- Carries a status lamp at the front end of a drone's landing-gear rail, facing forward.
- The rail is a level aluminium tube, 10 mm outside. Datum: the centre of its end face. The last 30 mm of tube are free.
- The lamp is a flat-backed block, 28 mm wide, 24 mm high and 12 mm deep, and weighs 12 g. It is stuck on by its back.
- It sits above the rail, and its 2 mm lead leaves from the back, 11 mm to one side of the middle.
- No holes may be drilled in the rail.
- Loads are vibration and knocks in handling, outdoors.
- One to a drone, 25 a year.

With no holes allowed in the rail, the holder is a cap glued over its end. It is a small shape with a socket and a face at right angles, needed 25 times a year, so it is sintered from PA12.

The cap is 15 mm across with a 10.4 mm bore, which leaves 0.2 mm all round for glue and 2.3 mm of wall. It goes 12 mm over the tube, and a 2 mm end wall stops it at the right depth.

At the cap's rear a 3 mm face, 18 mm wide and 34 mm high, rises to 30 mm above the rail's axis. The lamp's centre goes 20 mm up, so its lower edge just clears the cap. The face is narrower than the lamp on purpose: 5 mm of the lamp's back stays open on each side for the lead. What remains, about 18 x 22 mm, is plenty to hold 12 g.

The model, in FreeCAD:

```python
"""Status clip. A cap on the rail's end with a face for the status lamp.
The origin is the centre of the tube's end face; Z points forward along the rail, and Y points up."""

import FreeCAD as App
import Part
from FreeCAD import Vector

RAIL_D = 10
STATUS_RISE = 20
STATUS_CLIP_L = 14

clip = Part.makeCylinder(RAIL_D / 2 + 2.5, STATUS_CLIP_L, Vector(0, 0, 2 - STATUS_CLIP_L))

width, height = RAIL_D + 8, STATUS_RISE + 14
face = Part.makeBox(width, height, 3,
                    Vector(-width / 2, STATUS_RISE / 2 + 3 - height / 2, 2 - STATUS_CLIP_L))
corners = [e for e in face.Edges if abs(e.BoundBox.ZLength - 3) < 0.01]
face = face.makeFillet(4, corners)
clip = clip.fuse(face).removeSplitter()

bore = Part.makeCylinder(RAIL_D / 2 + 0.2, STATUS_CLIP_L, Vector(0, 0, -STATUS_CLIP_L))
clip = clip.cut(bore).removeSplitter()

result = clip
Part.show(result)
```
